This upright barrel carries the clamping rod of a folding bicycle's frame latch and is also a safety bolt. Heights are from the rod's axis.

The M6 rod crosses the barrel and pulls with 3 kN; its locknut, 10 mm across flats, bears on the barrel. The barrel turns 80 degrees and slides 8 mm in a steel lug. The lug is bored 14 mm from -27 to +32, then 13.5 mm up to a roof at +39. A 6.6 mm hole runs on to the lug's top at +42. The lug is cut away from -7 to +15 for rod and nut.

A spring of 12 mm outside and 10 mm inside diameter, with five active coils, pushes down from the roof, 18 mm long when the barrel is down. The tip must then reach 8 mm into a 14.5 mm hole whose mouth is at -28, and leave it when lifted. Expect rain, salt and grit. We need 20,000 a year.

The barrel has to turn, slide and take a cross pull, so I make it a stepped round pin of free-cutting steel. It is turned from both ends, then ground to 13.9 mm to run in the 14 mm bore, and zinc plated.

The tip ends at -36, which is 8 mm inside the hole, with a 1.5 mm chamfer to find its way in. The large diameter stops at +21 and gives the spring its shoulder. Above it an 8 mm stem fits inside the coil. At +30 the stem steps down to 6 mm, and that step meets the roof after 9 mm of lift, before the spring is solid. A lift of 8 mm is too short: the tip then stands at -28, level with the hole's mouth, and a small error leaves it caught. With 9 mm it rises to -27, which gives 1 mm of clearance. The spring is then 9 mm long, and solid at about 7 mm; the locknut's corners rise to +14.8, still inside the lug's cut.

The stem passes through the lug to +45. A groove at +42 takes a clip, which stops the barrel from falling through.

The rod's hole is 6.2 mm. A flat 5.5 mm from the axis gives the locknut a square seat, and is cut in the same set-up as the hole.

CAD program (CadQuery, mm):

```python
"""Latch barrel."""

import cadquery as cq

LUG_TOP = 42
BARREL_D = 14
BARREL_HOLE = 6.2
BARREL_FLAT = 5.5
LOCK_LIFT, LOCK_TIP, LOCK_SHOULDER, LOCK_ROOF, LOCK_STEP_D, LOCK_STEM_D = 9, -36, 21, 39, 8, 6  # the barrel is also a sprung bolt: its tip drops 8 mm into the 14.5 mm hole, and lifts 1 mm clear of it

BARREL_R_FIT, LOCK_TOP, LOCK_CLIP_D, LOCK_CLIP_T = BARREL_D / 2 - 0.05, LUG_TOP + 3, 5, 0.7
BARREL_TIP = [(BARREL_R_FIT - 1.5, LOCK_TIP), (BARREL_R_FIT, LOCK_TIP + 1.5)]
BARREL_STEM = [(LOCK_STEP_D / 2, LOCK_SHOULDER), (LOCK_STEP_D / 2, LOCK_ROOF - LOCK_LIFT), (LOCK_STEM_D / 2, LOCK_ROOF - LOCK_LIFT), (LOCK_STEM_D / 2, LOCK_TOP)]
LOCK_GROOVE = (LUG_TOP - 0.05, LUG_TOP + LOCK_CLIP_T)

barrel = (
    cq.Workplane("XZ")
    .polyline([(0, LOCK_TIP), *BARREL_TIP, (BARREL_R_FIT, LOCK_SHOULDER), *BARREL_STEM, (0, LOCK_TOP)])
    .close()
    .revolve(360, (0, 0, 0), (0, 1, 0))
)
groove = (
    cq.Workplane("XY", origin=(0, 0, LOCK_GROOVE[0]))
    .circle(LOCK_STEP_D / 2)
    .circle(LOCK_CLIP_D / 2)
    .extrude(LOCK_GROOVE[1] - LOCK_GROOVE[0])
)
bore = cq.Workplane("YZ", origin=(-BARREL_D / 2, 0, 0)).circle(BARREL_HOLE / 2).extrude(BARREL_D)
seat = cq.Workplane("XY", origin=(BARREL_FLAT, 0, 0)).box(
    BARREL_D - BARREL_FLAT, 2 * BARREL_D, BARREL_D, centered=(False, True, True)
)  # the nut's seat

result = barrel.cut(groove).cut(bore).cut(seat)
```
